Central body of a small servo, clamped between a bottom cover and a top case. Origin: middle of the servo's underside, y along it; mm.
- Fill 20 x 40 from z 3 to 23.8. Four 2 mm screws pass at x ±7.5, y ±17.5.
- Locate the top case within 0.02.
- Hold a motor, Ø16 x 17, front face at z 20.7, y -10.2, M1.6 threads at x ±5.5, centring boss Ø5 x 1 on that face. Its Ø3.84 pinion (to z 24.95) drives a Ø15.4 wheel at y -1.2, z 23.25 to 24.45.
- Carry two Ø3.5 x 1.6 bushes: y -1.2, top at z 23.1; y -10.2, top at z 27.9, inside a wheel's Ø7.2 cavity.
- Carry a Ø6-bore bearing at y 9.8, z 25 to 28, under 105 N. All three true to 0.03.
- Potentiometer Ø11 below that bearing, top at z 21.4; its Ø4.5 neck reaches z 23.6 and its Ø3 shaft passes through. Its ear, at y 2, z 16.7 to 17.5, is held by a 2 x 5 thread-forming screw from below. Board 1 mm thick, underside at z 7.7.
- Lead grommet, neck 6 x 3, at y 20, z 3.8.
- 30,000 a year.

Everything hangs on one gear deck, so I mould the body in glass-filled nylon with 1.2 mm walls and a 1.4 mm deck, 0.8 mm below the rim. A 6.6 mm tower carries the high bush inside the wheel's cavity. It is hollow, 4.4 mm inside, and open on one side so that the motor pinion reaches its wheel.

The bearing sits on a hollow boss with three ribs, and the potentiometer's shaft rises through it. At 105 N the boss sees less than 15 MPa in bending at its foot, even without the ribs.

The shop's moulds don't hold 0.03 mm between seats. Bush seats, bearing seat and the six locating lips therefore get 0.1 mm of stock and are machined in one holding. The lips leave a 16.4 mm gap on each side, so the 15.4 mm wheel can slide in.

Under the deck are pads for the motor, a partition and ledges for the board. Walls have 0.5 degrees of draft.

CAD program (FreeCAD, mm):

```python
"""Middle case. With stock: as it leaves the mould."""

import math
import FreeCAD as App
import Part
from FreeCAD import Vector

CASE_W = 20
CASE_L = 40
CORNER_R = 1.0
DRAFT = 0.5
SHUT_OFF_DRAFT = 5
WALL, INSIDE_R = 1.2, 0.4
COVER_H = 3  # lower seam
SEAM_Z = 23.8  # upper seam
DECK_Z = 23  # the gear deck lies sunk in the rim of the middle case
LIP_T = 0.9
LIP_H = 0.9
LIP_LEAD = 0.3
REGISTER_INSET, REGISTER_PLAY = 0.85, 0.01  # the lips of the middle case stand in rebates of the top case
ROOF_DRAFT = 3
SCREW_X, SCREW_Y = 7.5, 17.5
SCREW_HOLE_D = 2.2
SCREW_PILOT_D = 1.6
POST_R = 2.0
SCREWS = [(sx * SCREW_X, sy * SCREW_Y) for sy in (-1, 1) for sx in (-1, 1)]
# Gears: (module, count)
MOTOR_PINION, FIRST_WHEEL = (0.3, 10), (0.3, 50)  # 5 : 1 in the finest module that the hobber has
FINAL_PINION, OUTPUT_WHEEL = (0.5, 11), (0.5, 33)
OUTPUT_Y = 9.8
CENTRE_Y = OUTPUT_Y - OUTPUT_WHEEL[0] * (OUTPUT_WHEEL[1] + FINAL_PINION[1]) / 2
MOTOR_Y = CENTRE_Y - FIRST_WHEEL[0] * (FIRST_WHEEL[1] + MOTOR_PINION[1]) / 2  # gear 2 stands over the motor
BUSH_D = 3.5
BUSH_L = 1.6
BUSH_PROUD = 0.1
BUSH_PRESS = 0.04
BUSH_SEAT_D, BUSH_SEAT_L, BUSH_BOSS_D = BUSH_D - BUSH_PRESS, BUSH_L - BUSH_PROUD, 5.5
END_PLAY = 0.05
TOWER_BUSH_Z = 26.3
BEARING_BORE = 6
BEARING_W = 3
BEARING_RELIEF_H = 0.25
LOWER_BEARING_Z = 25
PIVOT_SEAT_D = BEARING_BORE + 0.03
SLOT_Z = LOWER_BEARING_Z + BEARING_W + BEARING_RELIEF_H
DECK_T, RIB_T = 1.4, 0.9
PIVOT_D, PIVOT_FLAT, PIVOT_RIB_H = 7.2, 3.15, 1.6  # hollow boss of the lower bearing
TOWER_D = 6.6  # boss of gear 2
CHAMBER_D, CHAMBER_TOP_Z, WINDOW_Y = 4.4, 25.4, 1.0  # room of the motor pinion, open toward the first wheel
SIDE_LIPS = [(-14.2, -9.4), (7, 14.2)]  # the first wheel slides in between them
END_LIP_L = 8.4
LIP_X, LIP_Y = (size / 2 - REGISTER_INSET - REGISTER_PLAY for size in (CASE_W, CASE_L))
PARTITION_Y, PARTITION_Z = -1.5, 6.5
MOTOR_D = 16
MOTOR_Z = 20.7
MOTOR_BOSS_D = 5
MOTOR_BOSS_H = 1
MOTOR_SCREW_X = 5.5
MOTOR_SCREW_HOLE_D = 1.8
MOTOR_PAD_D = 4
POT_H = 4.7
POT_BASE_T = 0.8
POT_Z = 21.4
POT_BUSH_D = 4.5
POT_BUSH_H = 2.2
POT_SHAFT_HOLE_D = 3.4
POT_EAR_Y, POT_EAR_D, POT_SCREW_L = -7.8, 4, 5
POT_BASE_Z = POT_Z - POT_H
BOARD_T = 1.0
BOARD_Z = 7.7
LEDGE_X = 7.6
LEDGE_YS = (1.2, 13.6)
LEAD_Z = 3.8
RELIEF_NECK_W = 6
NOTCH_H = 2.6
NOTCH_R = 0.5


def lean(height, angle=DRAFT):
    """How far a drafted wall moves over a height."""
    return height * math.tan(math.radians(angle))


def rounded_outline(quarter, z):
    """Closed wire at a height, from the right-angled (x, y, radius) corners of its first quarter."""
    half = quarter + [(-x, y, r) for x, y, r in reversed(quarter)]
    corners = half + [(-x, -y, r) for x, y, r in half]
    points = [Vector(x, y, z) for x, y, r in corners]
    arcs = []
    for i, corner in enumerate(points):
        r = corners[i][2]
        start = corner + (points[i - 1] - corner).normalize() * r
        end = corner + (points[(i + 1) % len(points)] - corner).normalize() * r
        centre = start + end - corner
        arcs.append((start, centre + (corner - centre).normalize() * r, end))
    edges = []
    for i, (start, middle, end) in enumerate(arcs):
        previous = arcs[i - 1][2]
        if (start - previous).Length > 1e-6:
            edges.append(Part.LineSegment(previous, start).toShape())
        edges.append(Part.Arc(start, middle, end).toShape())
    return Part.Wire(edges)


def case_outline(z, inset=0.0, post_r=None, moved=0.0):
    """Plan of the case at a height, its walls moved in by the draft; with post_r, the room that the four screw posts leave."""
    x, y = CASE_W / 2 - inset - moved, CASE_L / 2 - inset - moved
    if post_r is None:
        return rounded_outline([(x, y, CORNER_R - moved)], z)
    r, post = INSIDE_R - moved, post_r + moved
    post_x, post_y = SCREW_X - post, SCREW_Y - post
    return rounded_outline([(x, post_y, r), (post_x, post_y, post), (post_x, y, r)], z)


def drafted(z, height, neutral_z, inset=0.0, post_r=None):
    """A plan of the case extruded up, its walls leaning in from their full size at neutral_z."""
    ends = [case_outline(end_z, inset, post_r, lean(end_z - neutral_z)) for end_z in (z, z + height)]
    return Part.makeLoft(ends, True, True)


def drafted_box(x0, x1, y0, y1, z, height, angle=DRAFT):
    """A box on a base at a height, its four walls leaning in by the angle."""
    d = lean(height, angle)
    wedge = Part.makeWedge(x0, 0, -y1, -y1 + d, x0 + d, x1, height, -y0, -y0 - d, x1 - d)
    wedge.rotate(Vector(0, 0, 0), Vector(1, 0, 0), 90)
    wedge.translate(Vector(0, 0, z))
    return wedge


def cross_slab(points):
    """A (y, z) section extruded over the width of the case."""
    corners = [Vector(-CASE_W / 2, y, z) for y, z in points]
    return Part.Face(Part.makePolygon(corners + corners[:1])).extrude(Vector(CASE_W, 0, 0))


def bush_seat(y, z, stock):
    """A bush's seat with its lead-in, from its mouth downward."""
    bore, lead = BUSH_SEAT_D - 2 * stock, LIP_LEAD + stock
    mouth, down = Vector(0, y, z), Vector(0, 0, -1)
    seat = Part.makeCylinder(bore / 2, BUSH_SEAT_L, mouth, down)
    return seat.fuse(Part.makeCone(bore / 2 + lead, bore / 2, lead, mouth, down))


def pinion_chamber():
    """Room of the motor pinion in the tower of gear 2, with its window toward the first wheel."""
    height = CHAMBER_TOP_Z - MOTOR_Z
    base = Vector(0, MOTOR_Y, MOTOR_Z)
    window = Part.makeCone(TOWER_D / 2 + END_PLAY + lean(height, SHUT_OFF_DRAFT), TOWER_D / 2 + END_PLAY, height, base)
    window_y = MOTOR_Y + WINDOW_Y
    window = window.common(cross_slab([
        (window_y - lean(height, ROOF_DRAFT), MOTOR_Z),
        (window_y, CHAMBER_TOP_Z),
        (MOTOR_Y + TOWER_D, CHAMBER_TOP_Z),
        (MOTOR_Y + TOWER_D, MOTOR_Z),
    ]))
    chamber = Part.makeCone(CHAMBER_D / 2 + lean(height, 1), CHAMBER_D / 2, height, base)
    boss = Part.makeCylinder(MOTOR_BOSS_D / 2 + END_PLAY / 2, MOTOR_BOSS_H + LIP_LEAD, base)
    return window.fuse(chamber).fuse(boss).removeSplitter()


def lead_notch():
    """Opening of the strain relief in the lower seam."""
    corner = Vector(-RELIEF_NECK_W / 2, CASE_L / 2 - 1.5 * WALL, LEAD_Z - NOTCH_H / 2)
    notch = Part.makeBox(RELIEF_NECK_W, 2 * WALL, NOTCH_H, corner)
    return notch.makeFillet(NOTCH_R, [e for e in notch.Edges if e.BoundBox.YLength > WALL])


stock = 0.0

height, under_z, tower_z = SEAM_Z - COVER_H, DECK_Z - DECK_T, TOWER_BUSH_Z + BUSH_SEAT_L
lip_x, lip_y, lip_t = LIP_X + stock, LIP_Y + stock, LIP_T + stock

case = drafted(COVER_H, height, COVER_H)
room = drafted(COVER_H, under_z - COVER_H, 0, WALL, POST_R)
room = room.makeFillet(INSIDE_R / 2, [e for e in room.Edges if e.CenterOfMass.z > under_z - 0.01])
case = case.cut(room)

# Sunk deck, and the lips that locate the top case
deck = Part.Face(case_outline(DECK_Z, CASE_W / 2 - LIP_X + LIP_T, POST_R))
case = case.cut(deck.extrude(Vector(0, 0, SEAM_Z - DECK_Z)))
lips = []
for y0, y1 in SIDE_LIPS:
    for x in (-lip_x, lip_x - lip_t):
        lips.append(Part.makeBox(lip_t, y1 - y0, LIP_H, Vector(x, y0, SEAM_Z)))
for y in (-lip_y, lip_y - lip_t):
    lips.append(Part.makeBox(END_LIP_L, lip_t, LIP_H, Vector(-END_LIP_L / 2, y, SEAM_Z)))
case = case.fuse(lips).removeSplitter()
lip_edges = []
for e in case.Edges:
    c = e.CenterOfMass
    if c.z > SEAM_Z + LIP_H - 0.01 and (abs(c.x) > lip_x - END_PLAY or abs(c.y) > lip_y - END_PLAY):
        lip_edges.append(e)
case = case.makeChamfer(LIP_LEAD + stock, lip_edges)

# Hollow pivot of the lower bearing with three ribs
pivot_h = LOWER_BEARING_Z - DECK_Z
pivot = Part.makeCone(PIVOT_D / 2, PIVOT_D / 2 - lean(pivot_h), pivot_h, Vector(0, OUTPUT_Y, DECK_Z))
flat_y = OUTPUT_Y - PIVOT_FLAT
pivot = pivot.cut(cross_slab([
    (flat_y, DECK_Z),
    (flat_y + lean(pivot_h), LOWER_BEARING_Z),
    (flat_y - PIVOT_D, LOWER_BEARING_Z),
    (flat_y - PIVOT_D, DECK_Z),
]))
seat_h = BEARING_W - 2 * END_PLAY
seat = Part.makeCylinder(PIVOT_SEAT_D / 2 + stock, seat_h, Vector(0, OUTPUT_Y, LOWER_BEARING_Z))
seat = seat.makeChamfer(LIP_LEAD + stock, [e for e in seat.Edges if e.CenterOfMass.z > LOWER_BEARING_Z + seat_h - 0.01])
case = case.fuse(pivot).fuse(seat)
rib_x = LIP_X - LIP_T / 2
case = case.fuse(drafted_box(-rib_x, rib_x, OUTPUT_Y - WALL / 2, OUTPUT_Y + WALL / 2, DECK_Z, PIVOT_RIB_H, 2 * DRAFT))
case = case.fuse(drafted_box(-WALL / 2, WALL / 2, OUTPUT_Y, LIP_Y - LIP_T / 2, DECK_Z, PIVOT_RIB_H, 2 * DRAFT))

# Tower of gear 2
tower_h = tower_z - DECK_Z
case = case.fuse(Part.makeCone(TOWER_D / 2, TOWER_D / 2 - lean(tower_h, 2 * DRAFT), tower_h, Vector(0, MOTOR_Y, DECK_Z)))
case = case.removeSplitter()

# Under the deck: motor pads, boss of the centre pin, partition, potentiometer boss and board ledges
pad_h = under_z - MOTOR_Z
motor_boss = Part.makeCylinder(MOTOR_BOSS_D / 2 + WALL, pad_h, Vector(0, MOTOR_Y, MOTOR_Z))
motor_boss = motor_boss.cut(Part.makeBox(CASE_W, MOTOR_D, pad_h, Vector(-CASE_W / 2, MOTOR_Y, MOTOR_Z)))
pad_r = MOTOR_PAD_D / 2
pads = Part.Face(rounded_outline([(MOTOR_SCREW_X + pad_r, pad_r, pad_r)], MOTOR_Z)).extrude(Vector(0, 0, pad_h))
pads.translate(Vector(0, MOTOR_Y, 0))
case = case.fuse(motor_boss.fuse(pads).removeSplitter())
case = case.fuse(Part.makeCylinder(BUSH_BOSS_D / 2, pad_h, Vector(0, CENTRE_Y, MOTOR_Z)))

wall_x = (CASE_W - 1.5 * WALL) / 2
case = case.fuse(drafted_box(-wall_x, wall_x, PARTITION_Y - RIB_T / 2, PARTITION_Y + RIB_T / 2, PARTITION_Z, under_z - PARTITION_Z, -DRAFT))

ear_y, ear_z = OUTPUT_Y + POT_EAR_Y, POT_BASE_Z + POT_BASE_T
ear_h = under_z - ear_z
ear = Part.makeCone(POT_EAR_D / 2, POT_EAR_D / 2 + lean(ear_h), ear_h, Vector(0, ear_y, ear_z))
ear = ear.fuse(drafted_box(-WALL / 2, WALL / 2, PARTITION_Y, ear_y, ear_z, ear_h, -DRAFT))
case = case.fuse(ear)

ledge_z = BOARD_Z + BOARD_T
for y in LEDGE_YS:
    for x0, x1 in ((-wall_x, -LEDGE_X), (LEDGE_X, wall_x)):
        case = case.fuse(drafted_box(x0, x1, y - RIB_T / 2, y + RIB_T / 2, ledge_z, under_z - ledge_z, -DRAFT))
case = case.removeSplitter()

# Holes and seats
case = case.cut(pinion_chamber())
for x in (-MOTOR_SCREW_X, MOTOR_SCREW_X):
    case = case.cut(Part.makeCylinder(MOTOR_SCREW_HOLE_D / 2, DECK_Z - MOTOR_Z, Vector(x, MOTOR_Y, MOTOR_Z)))
for y, z in ((CENTRE_Y, DECK_Z), (MOTOR_Y, tower_z)):
    case = case.cut(bush_seat(y, z, stock))
pot = Vector(0, OUTPUT_Y, under_z)
case = case.cut(Part.makeCylinder(POT_BUSH_D / 2 + END_PLAY / 2, POT_BUSH_H, pot))
case = case.cut(Part.makeCone(POT_BUSH_D / 2 + LIP_LEAD, POT_BUSH_D / 2, LIP_LEAD, pot))
case = case.cut(Part.makeCone(POT_SHAFT_HOLE_D / 2 + lean(SLOT_Z - under_z), POT_SHAFT_HOLE_D / 2, SLOT_Z - under_z, pot))
case = case.cut(Part.makeCylinder(SCREW_PILOT_D / 2, POT_SCREW_L - LIP_LEAD, Vector(0, ear_y, ear_z)))
for x, y in SCREWS:
    middle = Vector(x, y, COVER_H + height / 2)
    case = case.cut(Part.makeCone(SCREW_HOLE_D / 2, SCREW_HOLE_D / 2 + lean(height / 2), height / 2, middle))
    case = case.cut(Part.makeCone(SCREW_HOLE_D / 2 + lean(height / 2), SCREW_HOLE_D / 2, height / 2, Vector(x, y, COVER_H)))
case = case.cut(lead_notch())

result = case.removeSplitter()
Part.show(result)
```
